- Sits in the inlet of a dial gauge on a hydraulic press. It throttles the oil, so that pump strokes and sudden pressure drops reach the needle softened.
- The gauge's brass stem receives it. Measured from the stem's end face, there is a recess of 4.6 mm diameter, 1.8 mm deep, then an M4 x 0.7 thread down to 8.5 mm, then the 3.3 mm oil bore.
- Nothing may stand out past the end face.
- The passage must be 0.5 mm or wider everywhere.
- Oil reaches 624 bar about 200 times a day, and rarely 1,000 bar. For an instant all of that may stand across the part, in either direction: 100 MPa x 12.6 mm² = 1.26 kN.
- It must come out from the end face for cleaning.
- Hydraulic oil, -10 to +50 °C.
- 20,000 a year.

A 0.6 mm orifice does the throttling. It has 1/30 of the 3.3 mm bore's area and stays above the 0.5 mm limit.

Drilled through the whole 6 mm screw, that hole would be ten diameters deep. So the shank is headed hollow, 1.4 mm wide and 4 mm deep, and the driver slot takes another 0.8 mm from the head. The drill then has only 1.2 mm of web to cross.

Brass C260 is ductile enough to be cold headed and to have its thread rolled, which suits 20,000 small screws.

The head is 4.5 mm across and 1.5 mm high, so it lies 0.3 mm below the stem's end face. A 3.1 mm undercut below it lets the head draw down onto the recess floor.

The hollow part of the undercut is the weakest section: π x (3.1² - 1.4²) / 4 = 6.0 mm². All of the 1.26 kN would give 210 MPa there, to be tested.

CAD program (FreeCAD, mm):

```python
"""Restrictor."""

import math

import FreeCAD as App
import Part
from FreeCAD import Vector

RESTRICTOR_D, RESTRICTOR_PITCH, RESTRICTOR_L, RESTRICTOR_HEAD_D, RESTRICTOR_HEAD_H = 4, 0.7, 4.5, 4.5, 1.5
UNDERCUT_D, UNDERCUT_L = 3.1, 0.8  # lets the head draw home
ORIFICE_D, HOLLOW_D, HOLLOW_L, SLOT_W, SLOT_H = 0.6, 1.4, 4, 0.8, 0.8
HEAD_FILLET = 0.4


def restrictor_profile(shank_d):
    """A hollow screw; z = 0 is the face under its head."""
    head_r = RESTRICTOR_HEAD_D / 2
    corners = [
        (head_r - HEAD_FILLET, RESTRICTOR_HEAD_H),
        (ORIFICE_D / 2, RESTRICTOR_HEAD_H),
        (ORIFICE_D / 2, HOLLOW_L - RESTRICTOR_L),
        (HOLLOW_D / 2, HOLLOW_L - RESTRICTOR_L),
        (HOLLOW_D / 2, -RESTRICTOR_L),
        (RESTRICTOR_D / 2 - RESTRICTOR_PITCH, -RESTRICTOR_L),
        (shank_d / 2, RESTRICTOR_PITCH - RESTRICTOR_L),
        # undercut
        (shank_d / 2, -UNDERCUT_L),
        (UNDERCUT_D / 2, -UNDERCUT_L),
        (UNDERCUT_D / 2, 0),
        (head_r, 0),
        (head_r, RESTRICTOR_HEAD_H - HEAD_FILLET),
    ]
    points = [Vector(r, 0, z) for r, z in corners]
    inset = HEAD_FILLET * (1 - math.sqrt(0.5))
    middle = Vector(head_r - inset, 0, RESTRICTOR_HEAD_H - inset)
    rounding = Part.Arc(points[-1], middle, points[0]).toShape()
    return Part.Face(Part.Wire(Part.makePolygon(points).Edges + [rounding]))


restrictor = restrictor_profile(RESTRICTOR_D).revolve(Vector(0, 0, 0), Vector(0, 0, 1), 360)
slot = Part.makeBox(2 * RESTRICTOR_HEAD_D, SLOT_W, SLOT_H,
                    Vector(-RESTRICTOR_HEAD_D, -SLOT_W / 2, RESTRICTOR_HEAD_H - SLOT_H))

result = restrictor.cut(slot)
Part.show(result)
```
